The switch needs a rating plate that an electrician can read from above with the body mounted behind its panel. It has to carry the voltage, current, standard and terminal diagram.

The only free surface is the drum of the detent housing. Its radius is 19.0 mm at the rear and 18.8 mm at the front, a cone of 0.7°. Counted from the drum's rear end, a flange takes the first 1 mm, and the front edge is at 16 mm. Two screw ribs interrupt the drum and leave a free arc of about 160° on top. The fixing plate closes against the front edge, so nothing may overhang it.

Air is dry, with some warmth from the contacts. Make it 100,000 times a year.

A separate printed film lets one housing carry any rating. PET film 0.1 mm thick, with adhesive on its back, is cut on a steel-rule die and rolled onto the drum.

The film is 14 mm wide and leaves 0.5 mm to the flange and to the front edge. It covers 132° of the 160° available: 18.96 mm x 2.30 rad = 43.7 mm of length. That keeps its ends off the screw ribs, where they could lift.

Bending strain is low, at 0.1 / (2 x 19) = 0.26 %, so the film has little tendency to spring back. A straight strip on a 0.7° cone bows by about 0.15 mm from middle to end, which the 0.5 mm margins absorb.

CAD program (OpenSCAD, mm):

```openscad
// Label, as rolled on, but drawn as a plain cylinder without the drum's 0.7° cone.
// Z = 0 is the film's rear edge, 1.5 mm in front of the drum's rear end; Z runs to the front.

$fn = 360;

HOUSING_D = 38;
LABEL_R = HOUSING_D / 2 - 0.04;
LABEL_W = 14;
LABEL_T = 0.1;
LABEL_ARC = 132;

module label() {
    rotate_extrude(angle = LABEL_ARC)
        translate([LABEL_R, 0])
            square([LABEL_T, LABEL_W]);
}

label();
```
